A VHF aerial, a glass-fibre tube 32 mm thick, 640 mm long and 0.6 kg, stands along the trailing edge of a survey boat's mast. Two of these parts hold it, one near each end. The mast's edge is round, with a radius of 22 mm, and the tube's axis runs 44 mm behind the centre of that radius. Waves shake the mast with up to 5 g, so each part holds about 15 N in any direction. The mast is of ASA plastic and mustn't be pierced here, as its two halves are joined along this line. Sun and salt spray; 20 a year.

With no screws allowed in the joint, the clip has to be glued, and a soft one spreads the load and damps the shaking. I cut it from 20 mm EPDM sheet, which stands sun and salt.

It is a closed ring, bored 32 for the tube and 48 outside, so 8 of rubber lies round most of it. The tube is pushed in from the end and glued, and can't snap out as it could from an open clip.

Towards the mast, the ring runs into a foot 38 wide with a hollow of 22 radius, which fits the mast's edge. Between mast and tube 44 - 22 - 16 = 6 of rubber remains. The foot reaches about 45 degrees round the edge on each side: an arc of 35, and with the height of 20 a glue face of 700 mm². At 15 N straight off the mast that is 0.02 MPa. From the side, the 15 N also tries to peel the foot off: it acts 44 - 15 = 29 behind the foot's edges, which makes 435 N mm. Taken as a flat face 31 wide and 20 high, with 20 x 31² / 6 = 3,200 mm³, the glue bears about 0.14 MPa at its edge. Most glues peel off EPDM, so the rubber is roughened and primed in the hollow and in the bore, and both are glued with an elastic polyurethane adhesive, using the primer that its maker names for EPDM. Such a bond bears about 1 MPa. The face also lies across the joint, on both halves.

The model, in build123d:

```python
"""Aerial clip."""

from build123d import *

MAST = ((2770, 3280, 970, 210, 45, 22), (4720, 3315, 860, 182, 45, 22))  # z, leading edge, chord, thickness, nose and tail radius
TAIL_AERIAL = (32, 640)
TAIL_AERIAL_OFF = 44
AERIAL_CLIP = (48, 20)


def rounded(points, radius):
    """A polygon with round corners."""
    face = Face(Wire.make_polygon([Vector(*p) for p in points]))
    face = face if face.normal_at().Z > 0 else -face
    return face.fillet_2d(radius, face.vertices()) if radius else face


def window(x0, x1, y0, y1, radius):
    return rounded([(x0, y0), (x1, y0), (x1, y1), (x0, y1)], radius)


TAIL_RADIUS = MAST[0][-1]

width, height = AERIAL_CLIP
with BuildPart() as clip:
    with BuildSketch():
        add(window(0.7 * TAIL_RADIUS, TAIL_AERIAL_OFF, 5 - width / 2, width / 2 - 5, 0))
        with Locations((TAIL_AERIAL_OFF, 0)):
            Circle(width / 2)
            Circle(TAIL_AERIAL[0] / 2, mode=Mode.SUBTRACT)
        Circle(TAIL_RADIUS, mode=Mode.SUBTRACT)
    extrude(amount=height, dir=(0, 0, 1))

result = clip.part
```
